A drone lands on two skids of 10 mm tube, and these sleeves are what touches the ground: grass, gravel or a smooth floor. One fills the 92 mm gap between two leg fittings on each skid, and the same piece is used near both ends, so 9,000 are needed a year. The fittings reach 6.5 mm from the tube's axis and must stay off the floor. A folding arm swings past 11.4 mm from that axis. Standing loads average about 82 N per sleeve. Sleeves must stay put, yet those near the ends must be replaceable by hand. A 12 mm rubber cap is pushed onto each end of the tube, up against the end sleeve.

The outside diameter has a narrow window: more than 13 mm to lift the fittings, less than 22.8 mm to let the arm pass. I take 20 mm as moulded. The tube spreads the bore by 0.5 mm on the radius, and the outside grows by no more than that. Unloaded, the fittings then stand at least 3.5 mm clear of the floor, and the arm passes with at least 0.9 mm to spare.

Soft foam cushions the landing and needs no fastener. The bore is 9 mm, so it squeezes the 10 mm tube by 1 mm on the diameter and grips by friction. A worn end sleeve is pulled off by hand, after the rubber cap; the middle one needs a leg fitting taken off first.

It is foamed round a mandrel in a shut mould that parts along its length. Five grooves, 2 mm wide, divide the outside into six ribs with 1 mm rounded edges. They stop at 16.5 mm diameter, which leaves a continuous wall of 3.75 mm round the bore. How far the foam sinks under the standing load is to be tested.

The part in CadQuery (millimetres):

```python
"""Foam sleeve."""

import cadquery as cq

SKID_D = 10
SLEEVE_D, SLEEVE_L, SLEEVE_RIBS, SLEEVE_GROOVE, SLEEVE_ROOT, SLEEVE_EDGE = 20, 92, 6, 2, 16.5, 1
FOAM_SQUEEZE = 1

sleeve = cq.Workplane("XY").circle(SLEEVE_D / 2).extrude(SLEEVE_L / 2, both=True)
groove = (
    cq.Workplane("XY")
    .circle(SLEEVE_D)
    .circle(SLEEVE_ROOT / 2)
    .extrude(SLEEVE_GROOVE / 2, both=True)
)
for n in range(1, SLEEVE_RIBS):
    sleeve = sleeve.cut(groove.translate((0, 0, n * SLEEVE_L / SLEEVE_RIBS - SLEEVE_L / 2)))

# round the rims of the ribs
sleeve = sleeve.edges("%CIRCLE").edges(cq.selectors.RadiusNthSelector(-1)).fillet(SLEEVE_EDGE)
sleeve = sleeve.faces(">Z").workplane(origin=(0, 0, 0)).hole(SKID_D - FOAM_SQUEEZE)

result = sleeve
```
